- Moving half of a tilt scale: it turns with the head of a machine table, from 0 to 91°.
- Datum: the end face of the head's pivot. A spigot 29.98 mm across stands 4 mm out of it.
- Three M5 screws on a 43 mm circle run through the pivot and also hold this part; their threads begin 33.2 mm behind the datum.
- A fixed casting lies 0.65 mm behind the datum.
- The fixed half is a vernier whose inner edge has a 52.7 mm radius. Its face stands 3.85 mm out from the datum. It has 30 parts over 29°, every fifth line longer.
- Seen from outside with the head at 0°, one screw stands straight above the axis. The vernier is centred straight below the axis, its zero line 14.5° to the right. The head tilts anticlockwise.
- The zero has to be set at assembly.
- Coolant and wiping. 600 a year.

The vernier spans 29° and the head 91°, so the scale needs 120°: 121 lines, one a degree. They are 4 mm long and 7 mm at every fifth. Without figures the reader would have to count lines from zero, and could easily be 5 or 10° out. So every tenth line from 0 to 90 has its figure, 3 mm high and cut with the same pointed cutter. The figures begin 0.8 mm inside the long lines, with their feet to the rim, so they stand almost upright where they are read.

The disc is turned from free-cutting steel, engraved and satin chromed. At 105 mm across it leaves 0.2 mm to the vernier. Its rim is 4 mm thick, 0.15 mm above the vernier's face, so the lines meet almost flush.

From the rim the face rises as a cone to 10 mm at the middle. At the vernier that leans the lines 18° downwards, away from an eye above, so they look shorter, but their width and spacing do not suffer. The cone gives depth for the screws: 9 mm counterbores leave 4.5 mm under the heads, which end 0.5 mm below the flat.

The back has a 30 mm recess, 4.5 mm deep, for the spigot. The 5.5 mm holes let the disc turn about 0.7° either way on loose screws, enough to set zero.

CAD program (FreeCAD, mm):

```python
"""Tilt disc."""

import FreeCAD as App
import Part
from FreeCAD import Vector
from math import cos, radians, sin, tan

EDGE = 0.5
CLEAR = {4: 4.5, 5: 5.5, 6: 6.6, 8: 9, 10: 11, 12: 13}
LINE_W = 0.15
LINE_ANGLE = 60
SPIGOT_D = 30
SPIGOT_L = 4
TRUNNION_PCD = 43
DISC_D, DISC_FLAT_D, DISC_RIM, DISC_T, DISC_SEAT, DISC_TICKS = 105, 68, 4, 10, 4.5, 121
VERNIER_DIVISIONS = 30  # over 29 degrees: reads 2 minutes
VERNIER_ZERO = 270 + (VERNIER_DIVISIONS - 1) / 2
FIGURE_IN, FIGURE_STEP = 7.8, 3  # from the rim to the feet; degrees from one figure to the next
FIGURES = [  # 0 to 9, each drawn from point to point: degrees across, mm up from the feet
    [(0.6, 0), (0, 0.6), (0, 2.4), (0.6, 3), (1.4, 3), (2, 2.4), (2, 0.6), (1.4, 0), (0.6, 0)],
    [(0.5, 2.4), (1.2, 3), (1.2, 0)],
    [(0, 2.4), (0.6, 3), (1.4, 3), (2, 2.4), (2, 1.9), (0, 0), (2, 0)],
    [(0, 3), (2, 3), (0.9, 1.8), (1.4, 1.8), (2, 1.2), (2, 0.6), (1.4, 0), (0.6, 0), (0, 0.6)],
    [(1.5, 0), (1.5, 3), (0, 0.9), (2, 0.9)],
    [(2, 3), (0, 3), (0, 1.8), (1.4, 1.8), (2, 1.2), (2, 0.6), (1.4, 0), (0.6, 0), (0, 0.6)],
    [(2, 2.4), (1.4, 3), (0.6, 3), (0, 2.4), (0, 0.6), (0.6, 0), (1.4, 0), (2, 0.6), (2, 1.2), (1.4, 1.8), (0, 1.8)],
    [(0, 3), (2, 3), (0.7, 0)],
    [(0.6, 1.6), (0, 2.1), (0, 2.5), (0.6, 3), (1.4, 3), (2, 2.5), (2, 2.1), (1.4, 1.6),
     (0.6, 1.6), (0, 1.1), (0, 0.6), (0.6, 0), (1.4, 0), (2, 0.6), (2, 1.1), (1.4, 1.6)],
    [(0, 0.6), (0.6, 0), (1.4, 0), (2, 0.6), (2, 2.4), (1.4, 3), (0.6, 3), (0, 2.4), (0, 1.8), (0.6, 1.2), (2, 1.2)],
]
LINE_DEPTH = LINE_W / 2 / tan(radians(LINE_ANGLE / 2))


def polar(r, angle):
    return r * cos(radians(angle)), r * sin(radians(angle))


def ring_of(circle, count, start=0):
    return [polar(circle / 2, start + k * 360 / count) for k in range(count)]


TRUNNION_SCREWS = ring_of(TRUNNION_PCD, 3, 90)


def hole(at, d, depth, above=0):
    """A plain hole down from a point."""
    return Part.makeCylinder(d / 2, depth + above, at - Vector(0, 0, depth))


def section(outside, inside):
    """The half section between two outlines (r, z), ready to revolve."""
    points = [Vector(r, 0, z) for r, z in outside + inside[::-1]]
    return Part.Face(Part.makePolygon(points + points[:1]))


def face_ticks(lines):
    """Vee lines between two points of a face, as a pointed cutter leaves them."""
    cutters, high = [], 1.5 * LINE_DEPTH
    wide = high * tan(radians(LINE_ANGLE / 2))
    up = Vector(0, 0, high)
    for a, b in lines:
        a, b = Vector(*a) - Vector(0, 0, LINE_DEPTH), Vector(*b) - Vector(0, 0, LINE_DEPTH)
        side = (b - a).cross(Vector(0, 0, 1)).normalize() * wide
        vee = Part.makePolygon([a, a + side + up, a - side + up, a])
        cutters.append(Part.Face(vee).extrude(b - a))
    return Part.makeCompound(cutters)


def disc_height(r):
    return DISC_T - (DISC_T - DISC_RIM) * (2 * r - DISC_FLAT_D) / (DISC_D - DISC_FLAT_D)


def figure_lines(number, angle):
    """The strokes of a number on the cone, centred on an angle, with its feet to the rim."""
    digits, feet, lines = str(number), DISC_D / 2 - FIGURE_IN, []
    start = angle - (len(digits) * FIGURE_STEP - 1) / 2
    for k, digit in enumerate(digits):
        points = [(*polar(feet - y, start + k * FIGURE_STEP + x), disc_height(feet - y)) for x, y in FIGURES[int(digit)]]
        lines += zip(points, points[1:])
    return lines


DISC = [(DISC_D / 2 - 0.3, 0), (DISC_D / 2, 0.3), (DISC_D / 2, DISC_RIM), (DISC_FLAT_D / 2, DISC_T)]
DISC_BORE = [(SPIGOT_D / 2 + EDGE, 0), (SPIGOT_D / 2, EDGE), (SPIGOT_D / 2, SPIGOT_L + 0.5), (0, SPIGOT_L + 0.5)]
DISC_LINES = [[(*polar(r, VERNIER_ZERO - k), disc_height(r)) for r in (DISC_D / 2 + 0.3, DISC_D / 2 - (7 if k % 5 == 0 else 4))] for k in range(DISC_TICKS)]
DISC_FIGURES = [line for k in range(0, 91, 10) for line in figure_lines(k, VERNIER_ZERO - k)]

disc = section(DISC, [*DISC_BORE, (0, DISC_T)]).revolve(Vector(0, 0, 0), Vector(0, 0, 1), 360)
for x, y in TRUNNION_SCREWS:
    seat = Vector(x, y, DISC_SEAT)
    disc = disc.cut(hole(seat, CLEAR[5], DISC_SEAT))
    disc = disc.cut(hole(seat, 9, 0, above=DISC_T))
disc = disc.cut(face_ticks(DISC_LINES))
disc = disc.cut(face_ticks(DISC_FIGURES).Solids)  # as separate tools, since the strokes of a figure meet

result = disc
Part.show(result)
```
